A clamp's M5 spindle is locked in a slotted arm by a nut above and a nut below, and one of these washers goes under each nut, 16,000 a year. The arm is two parallel bars with a 5.6 mm slot between them, 9.4 mm over their outsides and 8.0 mm deep, joined only at one end, so tightening and load could spread them; the washer must prevent that and still slide 19.1 mm along the slot when slackened. The nut is 8 mm across flats, and the lower washer passes up to 613 N from it into the bars.

A plain washer would spread the nut's load but leave the bars free to part. Two folded lips solve that in the same piece. They stand 10.1 mm apart, so each clears its bar by 0.35 mm: free to slide, but a limit on spreading. They reach 1.55 mm past the washer's inner face, well short of the other washer's lips on an 8 mm deep arm.

The disc is 14.6 mm along the slot, so the load reaches a longer stretch of both bars than the nut alone would cover. Its hole is 5.3 mm for the M5 spindle.

DC01 sheet of 1.0 mm folds easily to a 0.5 mm inside radius, and zinc plating protects it. A progressive die pierces, blanks and folds both lips in successive strokes. Upper and lower washers are the same part, turned over.

CAD program (CadQuery, mm):

```python
"""Flanged washer. The nut's face is on z = 0; two lips straddle the arm and keep it from spreading."""

import math
import cadquery as cq

WASHER_D, WASHER_SHEET, WASHER_HOLE = 14.6, 1.0, 5.3
WASHER_BEND_R = 0.5
LIP_GAP, LIP_HEIGHT = 10.1, 2.55
LIP_ROOT, LIP_TIP = 9.0, 7.6  # lengths at the end of the bend and at the edge
LIP_FROM = LIP_GAP / 2 - WASHER_BEND_R

chord = 2 * math.sqrt((WASHER_D / 2) ** 2 - LIP_FROM ** 2)
cuts = []
for k in range(5):
    a = math.radians(90 * k / 4)
    fold = cq.Plane((0, LIP_FROM, WASHER_SHEET + WASHER_BEND_R), (1, 0, 0), (0, math.cos(a), math.sin(a)))
    cuts.append(
        cq.Workplane(fold)
        .center(0, WASHER_BEND_R + WASHER_SHEET / 2)
        .rect(chord + (LIP_ROOT - chord) * k / 4, WASHER_SHEET)
        .val()
    )
edge = (
    cq.Workplane("XY", origin=(0, (LIP_GAP + WASHER_SHEET) / 2, LIP_HEIGHT))
    .rect(LIP_TIP, WASHER_SHEET)
    .val()
)
bend = cq.Workplane(obj=cq.Solid.makeLoft(cuts))
lip = bend.union(cq.Workplane(obj=cq.Solid.makeLoft([cuts[-1], edge])))

washer = (
    cq.Workplane("XY")
    .circle(WASHER_D / 2)
    .circle(WASHER_HOLE / 2)
    .extrude(WASHER_SHEET)
    .intersect(cq.Workplane("XY").rect(2 * WASHER_D, 2 * LIP_FROM).extrude(WASHER_SHEET))
    .union(lip)
    .union(lip.mirror("XZ"))
)

result = washer
```
